- Purpose: back a transformer coil's former on the iron limb, at the short sides of its rectangular bore, when a short circuit presses the winding inward.
- From the limb's centre, outward: iron face at 145 mm, former's inner face at 156 mm.
- From the limb's centre, sideways: a tie plate with its liner takes the middle 43 mm each way and needs 3 mm of play. The iron ends at 113 mm. One packer stands on each side of the plate.
- Behind the former, sticks carry the winding's push at 0, 55 and 110 mm sideways; on the rear side a copper bar stands in for the one at 0.
- From the former's foot, upward: the winding runs from 86 to 522 mm, the former to 581 mm.
- It is pushed up from below by hand, with limb and former already in place. The gap varies a little between units.
- Fault load: the tie plate does not back the former, so each packer takes half the short side, 0.7 MPa over 115 x 436 mm, about 35 kN.
- Class F insulation; 1,800 a year.

The packer must leave no slack between former and limb, yet go in last and by hand. It is a strip of glass-epoxy, nominally 11 mm thick to match 156 - 145, and picked to suit the measured gap.

The tie plate rules out one wide packer. A 65 mm strip standing from 46 to 111 mm keeps the plate's play, stays on the iron and lies behind the stick at 55 mm and most of the one at 110 mm.

The upper end leads, so it is bevelled on the former's side across the whole thickness, 19 mm long. A square end would catch on the former's lower edge. At 560 mm long, the strip still has its full thickness well above the winding's top.

Over the winding's height the fault gives 35,000/(65 x 436) = 1.2 MPa, which the laminate bears easily. Sawing makes both the length and the bevel, without tooling.

The model, in OpenSCAD:

```openscad
// Face packer. Picked for a hand's push, and slid up between the laced limb and its former: it backs the short flat.
// Drawn lying about its own middle: the face on z = 0 goes against the iron, and the bevelled end, at +y, is the upper one.

$fn = 96;

RIBBON = 142;
EDGE_COAT = 1;
ROW_GAP = 2;
LOOP_W = RIBBON + 2 * EDGE_COAT;  // as finished; up to 146 fits
IRON_Y = LOOP_W + ROW_GAP / 2;
LIMB_Y = 150;
STRIP_L = 560;
FACE_PACKER_W = 65;
PACKER_BEVEL = 60;
FORMER = [6, 11];

// A strip along y, on z = 0, whose two ends lean in toward its top face by these angles.
module bevelled(width, length, thick, angles) {
    first = thick * tan(angles[0]);
    last = thick * tan(angles[1]);
    rotate([90, 0, 90])
        linear_extrude(height = width, center = true)
            polygon([
                [-length / 2, 0],
                [length / 2, 0],
                [length / 2 - last, thick],
                [first - length / 2, thick]
            ]);
}

bevelled(FACE_PACKER_W, STRIP_L, LIMB_Y + FORMER[0] - IRON_Y, [0, PACKER_BEVEL]);
```
